- Protects the soft pouch cells of a removable battery from the two broad walls of their pocket when the robot falls.
- Cells: four, each 62 x 5.8 x 34 mm, standing two long and two deep, so 124 x 11.6 x 34 together.
- Above and below the cells lie 1.5 mm of padding, and under that a 3 mm protection board. The stack is 40 mm high.
- Pocket: 14.9 mm deep across the broad faces and 40.3 mm high, with smooth plastic walls.
- The battery slides in and out lengthwise by hand, many times a day, and must not jam.
- One on each broad face, held to the cells by double-sided tape, which also joins the two layers of cells; 6 a year.

The pocket leaves 14.9 - 11.6 = 3.3 mm for both sides together. Two pads of 1.5 mm use 3.0 of it. Three layers of tape lie across the depth too, one under each pad and one between the cells. At 0.05 mm each they take 0.15 mm, and only 0.15 mm of play is left. Tape of 0.1 mm would use up all the play.

So the pack can jam as drawn. Foam sheet of 1.5 mm can be 0.15 mm over size, which is 0.3 mm for two pads, and pouch cells swell with use. The pads must be cut from 1 mm sheet instead: 3.3 - 2.0 - 0.15 = 1.15 mm of play, or 1.0 mm with 0.1 mm tape. Pads 0.1 mm over size and cells swollen by 5% take 0.2 + 0.6 = 0.8 mm of it, and the pack still slides.

Each pad is a plain rectangle, 124 x 40 mm. It runs the full length of the two cells, so no pouch edge is left bare. It also covers the whole 40 mm stack, so the protection board's edge is kept off the wall as well as the cells.

Soft foam spreads a knock over the pouch where a hard liner would press on its high spots. It is laser-cut from sheet, drawn at 1.5 mm and to be changed to 1 mm, with no holes or steps that could catch on the way in.

The part in build123d (millimetres):

```python
"""Pack pad. Keeps the soft cells off the walls of their pocket"""

from build123d import *

CELL = (62, 5.8, 34)
PACK_Z = -51
PACK_PAD_T = 1.5
GUARD = (50, 11, 3)
BOTTOM = (Align.CENTER, Align.CENTER, Align.MIN)
PACK_L = 2 * CELL[0]
PACK_HEIGHTS = (PACK_Z - PACK_PAD_T - GUARD[2], PACK_Z + CELL[2] + PACK_PAD_T)

with BuildPart() as part:
    Box(PACK_L, PACK_HEIGHTS[1] - PACK_HEIGHTS[0], PACK_PAD_T, align=BOTTOM)

result = part.part
```
